Twenty axles a year are needed for the arms of a small amphibious robot, where every gram counts and the hinges work in silty fresh water. Each lies in a printed hull between two end seats 96.4 mm apart, where the 3.8 mm heads of M2×6 cap screws hold it. Measured from the forward seat, the hull's outer lugs, bored 3.3 mm, end at 15.4 mm and begin again at 74.0 mm; between them are looser lugs bored 3.5 mm, two brace eyes at 18.7 and 70.7 mm, and the arm's 12 mm wide knuckle at 44.7 mm, all three bored 3.3 mm, which swings through 25° and loads the axle with about 5 N.

A 3 mm rod slides through the 3.3 mm bores with 0.15 mm of play all round. Taking the whole 5 N at mid-span, with help only from the outer lugs 58.6 mm apart, it sees 5 × 58.6 / 4 = 73 N mm, or 28 MPa. It sags by under 0.1 mm.

So aluminium 6061-T6 is strong enough. It doesn't rust, and weighs 1.7 g where steel would weigh about 5 g. Drawn rod is faced to 96.4 mm, the distance between the seats, so each screw's head closes on the axle's end and also keeps it from sliding out.

Both ends are tapped M2, 7 mm deep, for the 6 mm screws, with the drill running 1.5 mm further. That leaves only 0.5 mm of wall round the thread, so the screws are tightened lightly. Chamfers of 0.2 mm help the rod through the row of lugs.

The part in OpenSCAD (millimetres):

```openscad
// Hinge axle.

$fn = 96;

TUB_L = 100;
AXLE_D = 3;
AXLE_SINK = 1.8;
AXLE_L = TUB_L - 2 * AXLE_SINK;
AXLE_THREAD = 7;
THREAD_R = 1;
CORE_R = 0.8;
CORE_L = AXLE_THREAD + 1.5;
CHAMFER = 0.2;
eps = 0.01;

r = AXLE_D / 2;

module chamfered_rod() {
    hull() {
        cylinder(r = r - CHAMFER, h = AXLE_L);
        translate([0, 0, CHAMFER])
            cylinder(r = r, h = AXLE_L - 2 * CHAMFER);
    }
}

// Stepped screw hole, going up from z = 0
module screw_hole() {
    translate([0, 0, -eps]) {
        cylinder(r = THREAD_R, h = AXLE_THREAD + eps);
        cylinder(r = CORE_R, h = CORE_L + eps);
    }
}

difference() {
    chamfered_rod();
    screw_hole();
    translate([0, 0, AXLE_L])
        mirror([0, 0, 1])
            screw_hole();
}
```
